A hatch of 379 x 279 mm lies level in the aluminium deck of a mobile robot, in an opening of 380 x 280 mm centred at x = -57 from the robot's middle. This part, one per robot and 200 a year, supports the hatch's rim from below under 400 N spread over it, and takes its M4 screws on 360 x 260 mm. Water that seeps through the hatch gap mustn't drip on what lies beneath: two circuit boards in trays from x = 44 forward, between 54 and 158 mm either side of the centre line, and a shelf from x = -165 to 12, reaching 117 mm to each side. Nor may it drip on two more boards, which stand upright on the rear wall below the socket: one reaches 18 mm to each side of the centre line, with its plug forward to x = -247, and the other lies 25 to 93 mm to the left, with plugs forward to x = -233. Below that one, the stop button's contact blocks must stay dry too: they fill x = -228 to -194, 60 to 90 mm to the left. Hands must still get in over the shelf. At the rear a socket hangs through the deck, centred at x = -255.5; it and its fixing ears fill x = -264 to -247 and 33 mm to each side.

A flat ring under the deck carries the rim, and its inner edge decides where water falls. At the sides it reaches 18 mm in from the opening's edge, to y = ±122, so drips pass 5 mm outside the shelf. At the front I bring it back to x = 40. That roofs both trays and lets water fall between them and the shelf. At the rear it ends at x = -229, 4 mm ahead of the rear boards' plugs but only 1 mm behind the stop button's contact blocks. A drop is wider than that, so a straight bar would wet them. The rear bar therefore has a flat tab over them, from y = 55 to 95 and forward to x = -185. Drips pass 5 mm to the right of the blocks and 9 mm ahead of them, still 20 mm behind the shelf. On the left they land on the frame that carries the hatch's posts, and run down its web, 3 mm from the blocks. The tab clears the nearest post under the hatch by 4 mm. But the cables of the blocks and of the rear boards' plugs lead forward under these dripping edges. Each must first sag below the point where it enters, or water would run along it into the block or plug.

If the 400 N goes to the rim alone, its 1,320 mm carry 0.3 N/mm. On an 18 mm ledge 2 mm thick this is about 8 MPa.

The ring laps 12 mm under the deck for welding and sealing. It is 5052, like the deck, so the two weld together. A notch 72 mm wide clears the socket and its ears. But it runs to x = -245, 2 mm inside the opening's edge, so there the ring alone wouldn't catch the water: it would fall straight through on the plugs of the rear wall's boards. Once the socket is in, I have this slit filled with neutral-cure silicone over all 72 mm, from the ring's edge to the socket's face and the deck's underside, and level with the ring's top. It cures before the hatch goes on, or the hatch would stick to it. Whoever changes the socket must fill the slit anew. Four 5.4 mm holes take M4 clinch nuts, so the hatch is screwed down from above. The tab makes the ring handed: the nuts are pressed into the face that lies below when the tab is on the left. It is one laser-cut piece with no folds, coated after welding.

The model, in CadQuery:

```python
"""Hatch ledge. Its front bar roofs both boards: what seeps in round the hatch drips off behind them."""

import cadquery as cq

SHEET = 2
HATCH_X = -57
HATCH_L = 380
HATCH_W = 280
LEDGE_OUT, LEDGE_IN, LEDGE_ROOF_X = 12, 18, 40  # the ledge's reach under deck and hatch, and back over the boards
LEDGE_TAB_X, LEDGE_TAB_Y, LEDGE_TAB_W = -185, 75, 40  # front edge, middle and width of the tab over the stop button's contact blocks
OUTLET_L = 17
OUTLET_SCREW_Y = 28
OUTLET_X = HATCH_X - HATCH_L / 2 - OUTLET_L / 2
CLINCH = {3: (4.2, 6.3, 1.5), 4: (5.4, 7.9, 2), 5: (6.4, 8.7, 2), 6: (8.7, 11, 4)}  # shank, body, height


def pair(half, middle=0):
    return middle - half, middle + half


def grid(xs, ys):
    return [(x, y) for x in xs for y in ys]


def corners(pitch, x=0, y=0):
    return grid(pair(pitch[0] / 2, x), pair(pitch[1] / 2, y))


def plate(x, y, length, width, radius):
    return cq.Workplane("XY").center(x, y).rect(length, width).extrude(-SHEET).edges("|Z").fillet(radius)


HATCH_SCREWS = corners((HATCH_L - 20, HATCH_W - 20), HATCH_X)

back = HATCH_X - HATCH_L / 2 + LEDGE_IN
ledge = (
    plate(HATCH_X, 0, HATCH_L + 2 * LEDGE_OUT, HATCH_W + 2 * LEDGE_OUT, 4)
    .cut(plate((back + LEDGE_ROOF_X) / 2, 0, LEDGE_ROOF_X - back, HATCH_W - 2 * LEDGE_IN, 6))
    # the tab starts 6 inside the rear bar
    .union(plate((back - 6 + LEDGE_TAB_X) / 2, LEDGE_TAB_Y, LEDGE_TAB_X - back + 6, LEDGE_TAB_W, 4))
    # the slit that this leaves ahead of the socket is filled with silicone
    .cut(plate(OUTLET_X, 0, OUTLET_L + 4, 2 * OUTLET_SCREW_Y + 16, 2))
    .faces(">Z")
    .workplane(origin=(0, 0, 0))
    .pushPoints(HATCH_SCREWS)
    .hole(CLINCH[4][0])
)

result = ledge
```
